Our robot's grippers hold bars between pairs of claws. Please design the claw; at eight per robot we need 2,400 a year.

Datum: the top of the gripper's jaw, and the upright plane through the bar's axis. When a blank is held, that axis lies 32 mm above the jaw. The jaw's top runs from 4.5 to 36 mm out from the plane and is 22 mm wide. It has two M5 threads, 28 mm out, 13 mm apart along the bar and 12 deep. A fixed support for the bar begins 18 mm from the claw's middle, along the bar.

Blanks are hexagons, 24 mm across flats, corner outward, corners rounded 3.5. The same claw must hold round shafts down to 20 mm. From the blank, a jaw can close 4 mm further and open 10. An identical claw faces it. Two claws share a jaw's 250 N. Steel chips and coolant are everywhere.

A vee of 120° fits the hexagon's corner and centres round bars too. A 20 mm shaft sits 2.3 mm deeper than the blank, within the 4 mm that the jaw has left. The vee's root radius is 3.3 mm, less than the bar's 3.5, so the bar rests on the flanks.

The lips stand 6.35 mm from the bar's plane. Opened by 10 mm they lie at 16.35, which clears the blank's rounded corner, at 13.3, by 3.

The foot fills the jaw's top out to 36 mm and is 52 high. Two 5.5 mm holes run down through it, so M5 × 60 screws reach 8 mm into the jaw. Gripping with 125 N at 32 mm tips the claw about its outer edge, 8 mm from the screws: 500 N on the pair, which is little. Above the foot a slimmer finger runs on to 90 mm, tapered at its tip.

The claw is 30 mm wide, 3 mm short of the support. It is profiled from a 7075-T6 block, harder than common aluminium against bar edges, and anodised.

CAD program (build123d, mm):

```python
"""Claw. X runs out from the upright plane through the bar's axis, Y up and Z along the bar; the jaw's top lies at Y = 38."""

import math
from typing import NamedTuple
from build123d import *

PITCH = {3: 0.5, 4: 0.7, 5: 0.8, 6: 1, 8: 1.25, 10: 1.5, 12: 1.75}
TAP_DRILL = {3: 2.5, 4: 3.3, 5: 4.2, 6: 5, 8: 6.8, 10: 8.5, 12: 10.2}
CLEARANCE = {3: 3.4, 4: 4.5, 5: 5.5, 6: 6.6, 8: 9, 10: 11, 12: 13.5}
WAYS = {"up": ((1, 0, 0), (0, 0, 1)), "down": ((1, 0, 0), (0, 0, -1)), "near": ((1, 0, 0), (0, -1, 0)),
        "far": ((1, 0, 0), (0, 1, 0)), "front": ((0, 1, 0), (1, 0, 0)), "rear": ((0, 1, 0), (-1, 0, 0))}


def facing(way, x=0, y=0, z=0):
    return Plane((x, y, z), *WAYS[way])


def shifted(at, u=0, v=0, w=0):
    return Plane(at.from_local_coords((u, v, w)), at.x_dir, at.z_dir)


def bevelled(profile):
    """(r, z) or (r, z, chamfer) corners to a plain outline."""
    out = []
    for k, (r, z, *edge) in enumerate(profile):
        for other in (profile[k - 1], profile[(k + 1) % len(profile)]) if edge else ():
            f = edge[0] / math.dist(other[:2], (r, z))
            out.append((r + (other[0] - r) * f, z + (other[1] - z) * f))
        out += [] if edge else [(r, z)]
    return out


def turned(profile, at=Plane.XY):
    face = Face(Wire.make_polygon([(r, 0, z) for r, z in bevelled(profile)]))
    return at.location * Solid.revolve(face, 360, Axis.Z)


def outline(points):
    """A face through (u, v) or (u, v, radius) corners."""
    with BuildSketch() as sketch:
        area = sum(a[0] * b[1] - a[1] * b[0] for a, b in zip(points, [*points[1:], points[0]]))
        Polygon(*[p[:2] for p in (points if area > 0 else points[::-1])], align=None)
        for u, v, *radius in points:
            if radius and radius[0]:
                fillet(sketch.vertices().sort_by_distance((u, v, 0))[0], radius[0])
    return sketch.face()


class Holes(NamedTuple):
    """Drilled, tapped, reamed or flat-bottomed holes; high: what stands above the plane is drilled too; fine: a fine pitch; way: the drill goes on to this depth."""
    name: str
    at: Plane
    points: list
    d: float
    depth: float
    kind: str = "drill"
    blind: bool = False
    high: float = 0
    fine: float = 0
    way: float = 0

    @property
    def pitch(self):
        return self.fine or PITCH[self.d]

    @property
    def drilled(self):
        """The drill's diameter, and its depth at full diameter."""
        if self.kind == "tap":
            return self.d - self.fine if self.fine else TAP_DRILL[self.d], self.way or self.depth + (2.5 * self.pitch if self.blind else 0)
        return (round(self.d - 0.2, 1), self.depth + 0.6 * self.blind) if self.kind == "ream" else (self.d, self.depth)

    def solids(self):
        (d, deep), top = self.drilled, self.high + 0.2
        profile = [(0, top), (self.d / 2, top), (self.d / 2, -self.depth)]
        if self.blind and self.kind != "flat":
            profile += [(d / 2, -self.depth), (d / 2, -deep)] * (deep > self.depth) + [(0, -deep - 0.3 * d)]
        else:
            profile.append((0, -self.depth))
        return [turned(profile, shifted(self.at, *p)) for p in self.points]


def machine(cuts):
    """Takes the features off the part that is being built."""
    for cut in cuts:
        add(cut.solids(), mode=Mode.SUBTRACT)


CLAW_WIDTH = 30
JAW_TOP = 38
BAR_AF = 24
BAR_HIGH = 70
CLAW_SHOULDER, CLAW_TIP, CLAW_BOLT = 90, 128, 28
_corner, _vee = BAR_AF / math.sqrt(3), 13
_lip = _corner - _vee * math.tan(math.radians(30))
CLAW = [(_lip, JAW_TOP), (36, JAW_TOP), (36, CLAW_SHOULDER - 2), (34, CLAW_SHOULDER), (20, CLAW_SHOULDER, 3.3), (20, CLAW_TIP - 12), (13, CLAW_TIP), (_lip, CLAW_TIP),
        (_lip, BAR_HIGH + _vee), (_corner, BAR_HIGH, 3.3), (_lip, BAR_HIGH - _vee)]
CLAW_CUTS = [Holes("Claw screw", facing("near", CLAW_BOLT, JAW_TOP, CLAW_WIDTH / 2), [(0, -6.5), (0, 6.5)], CLEARANCE[5], CLAW_SHOULDER - JAW_TOP + 0.5)]

with BuildPart() as claw:
    with BuildSketch():
        add(outline(CLAW))
    extrude(amount=CLAW_WIDTH)
    machine(CLAW_CUTS)

result = claw.part
```
